This pinion sits on a servo motor's shaft and drives three planet gears.

- Planets: 24 straight teeth, module 0.8, 20°, 12 mm wide, their centres 19.2 mm from the shaft's axis. Their near faces lie 0.5 mm beyond the shaft's shoulder.
- Shaft seat: 10.03 mm diameter and 11.5 mm long, from a 13.5 mm shoulder.
- A carrier plate turns 13.15 mm from that shoulder and must not be touched.
- At assembly the pinion passes through a 23 mm hole and enters the planets' teeth unseen.
- Torque 2.3 N m at peak, 0.7 continuous; 3,820 rpm, both directions, in grease for life.
- 3,000 a year.

The centre distance fixes the teeth: 2 x 19.2 / 0.8 - 24 = 24. The tips are then 20.8 mm across and pass the 23 mm hole. At peak each planet takes 2.3 / 0.0096 / 3 = 80 N, and tooth bending is only 80 / (11.5 x 0.8 x 0.34) = 26 MPa. Wear over life matters more, so the gear is hobbed in 16MnCr5 and case-hardened.

It is 12 mm wide, which overlaps the planets by 11.5 mm and stays 1.15 mm from the carrier plate. The teeth have a 0.8 mm lead-in at both ends for blind meshing.

The bore is ground to 10 mm after hardening, a press fit of 0.03 mm. With 3.6 mm of steel under the teeth that gives about 200 MPa, and 0.12 x 200 x π x 10² x 10.7 / 2 = 40 N m before it slips. No key is needed.

The model, in FreeCAD:

```python
"""Sun gear."""

import math
import FreeCAD as App
import Part
from FreeCAD import Vector

LEAD = 0.5
MODULE = 0.8
PRESSURE_ANGLE = 20
SUN_TEETH = 24
BACKLASH = 0.08
GEAR_W, SUN_BORE, TOOTH_LEAD = 12, 10, 0.8


def polar(radius, angle):
    return Vector(radius * math.cos(math.radians(angle)), radius * math.sin(math.radians(angle)), 0)


def half_section(points):
    """Half of a turned section, from (diameter, z) corners."""
    corners = [Vector(d / 2, 0, z) for d, z in points]
    return Part.Face(Part.makePolygon(corners + corners[:1]))


def involute_outline(teeth, root_d, tip_d, thin):
    """Involute teeth between two diameters, the first on +x, thinned by that much on the pitch circle."""
    pitch_r, pressure = MODULE * teeth / 2, math.radians(PRESSURE_ANGLE)
    base_r = pitch_r * math.cos(pressure)

    def half_angle(r):
        roll = math.acos(base_r / max(r, base_r))
        return math.degrees((math.pi * MODULE / 2 - thin) / (2 * pitch_r) + math.tan(pressure) - pressure - math.tan(roll) + roll)

    root, tip, step = root_d / 2, tip_d / 2, 360 / teeth
    flank = [max(root, base_r), (max(root, base_r) + tip) / 2, tip]
    edges = []
    for at in (step * i for i in range(teeth)):
        rising = [polar(r, at - half_angle(r)) for r in flank]
        falling = [polar(r, at + half_angle(r)) for r in reversed(flank)]
        root_start = polar(root, at - half_angle(root))
        root_end = polar(root, at + half_angle(root))
        if root < base_r:
            edges.append(Part.LineSegment(root_start, rising[0]).toShape())
        edges.append(Part.Arc(*rising).toShape())
        edges.append(Part.Arc(rising[-1], polar(tip, at), falling[0]).toShape())
        edges.append(Part.Arc(*falling).toShape())
        if root < base_r:
            edges.append(Part.LineSegment(falling[-1], root_end).toShape())
        edges.append(Part.Arc(root_end, polar(root, at + step / 2), polar(root, at + step - half_angle(root))).toShape())
    return Part.Face(Part.Wire(edges))


teeth = SUN_TEETH
bore = SUN_BORE
origin, axis = Vector(0, 0, 0), Vector(0, 0, 1)

tip = MODULE * (teeth + 2)
gear = involute_outline(teeth, MODULE * (teeth - 2.5), tip, BACKLASH).extrude(Vector(0, 0, GEAR_W))
for end, way in ((0, 1), (GEAR_W, -1)):  # lead-in on the teeth
    section = half_section([(tip - 2 * TOOTH_LEAD, end), (tip + 2, end), (tip + 2, end + way * (TOOTH_LEAD + 1))])
    # the seam lies in a tooth gap, so that each tooth gets one unbroken cone face
    section = section.rotated(origin, axis, 180 / teeth)
    gear = gear.cut(section.revolve(origin, axis, 360))
section = half_section([(0, 0), (bore + 2 * LEAD, 0), (bore, LEAD), (bore, GEAR_W - LEAD), (bore + 2 * LEAD, GEAR_W), (0, GEAR_W)])
gear = gear.cut(section.revolve(origin, axis, 360))

result = gear
Part.show(result)
```
